Inside the nose of a handheld instrument, a removable cover's air spigot has to connect to a hose of 2 mm bore. The datum is the spigot's axis where it passes a wall of the case. The spigot is 3.5 mm across, reaches 3 mm beyond the wall and carries up to 25 kPa of vacuum; a 3.5 × 1.5 mm O-ring seals it. Behind the wall, two ribs stand 4.3 mm away with a 5.6 mm gap between them. The pocket is 8.2 mm wide, its floor is 4 mm below the axis, and a circuit board closes it 7.6 mm above. Plugging in pushes with about 5 N, and 3,000 are needed yearly.

The pocket is already closed on every side once the board is in, so this piece needs no screw. I give it a flange that drops between wall and ribs: 7.8 mm wide, about 3.9 mm thick, and tall enough to end 0.1 mm under the board. The ribs take the 5 N of plugging in, and the hose barb passes through the gap between them.

The O-ring lies in a gland 5.9 mm across and 2 mm deep, open toward the wall, which closes it. That leaves 1.2 mm for the 1.5 mm cord, a 20% squeeze. Behind it the bore clears the spigot's tip, then narrows to 1 mm through the barb.

It is injection moulded in polypropylene. The upper part of the flange is cored out from the wall side, so that it does not sink. Two slides form the barb.

CAD program (build123d, mm):

```python
"""Port union. Origin on the duct's axis, at the wall that it bears on. The flange reaches the board, which keeps it in its slot."""

import math
from build123d import *

BOARD_Z = 1.4
BARB_L, BARB_D, BARB_CREST, AIR_D = 5, 2.2, 2.5, 1  # for hose of 2 bore
DUCT_Z = -6.2
SPIGOT_D = 3.5
UNION_L = 5.8
CORD = 1.5
GLAND = (1.6 * CORD, 2)  # an O-ring's gland: how much wider than its spigot, how deep
ALONG = Rot(0, 90, 0)


def rib(x0, x1, y0, y1, tip, root, draft=0.7):
    """A drafted block along z, to these sizes at its tip."""
    (y0, y1), more = sorted((y0, y1)), abs(root - tip) * math.tan(math.radians(draft))
    return Solid.make_loft([Wire.make_polygon([(x0 - m, y0 - m, z), (x1 + m, y0 - m, z), (x1 + m, y1 + m, z), (x0 - m, y1 + m, z)]) for z, m in ((tip, 0), (root, more))], True)


def turned(*profile):
    """A round about x from (x, diameter) corners."""
    return Solid.revolve(Face(Wire.make_polygon([(x, d / 2) for x, d in profile])), 360, Axis.X)


def barb(root, way):
    x = [root + way * v for v in (-1, 0.5 * BARB_L, BARB_L)]
    return turned((x[0], 0), (x[0], BARB_D), (x[1], BARB_D), (x[1], BARB_CREST), (x[2], BARB_D - 0.2), (x[2], 0))


def bore(x0, d0, x1, d1):
    return turned((x0, 0), (x0, d0), (x1, d1), (x1, 0))


gland = SPIGOT_D + GLAND[0]
with BuildPart() as union:
    add([bore(-UNION_L, 4.8, -3.9, 4.9), barb(-UNION_L, -1)])
    add(ALONG * rib(DUCT_Z - BOARD_Z + 0.1, 3.9, -3.9, 3.9, -4, -0.1, 0.6))
    add(ALONG * rib(DUCT_Z - BOARD_Z + 1.4, -4, -2.6, 2.6, -2.7, 0, 1), mode=Mode.SUBTRACT)
    add(turned((0, 0), (0, gland), (-GLAND[1], gland), (-GLAND[1], SPIGOT_D + 0.3), (-3.3, SPIGOT_D + 0.2), (-4.2, AIR_D + 0.2), (-UNION_L - BARB_L, AIR_D), (-UNION_L - BARB_L, 0)), mode=Mode.SUBTRACT)

result = union.part
```
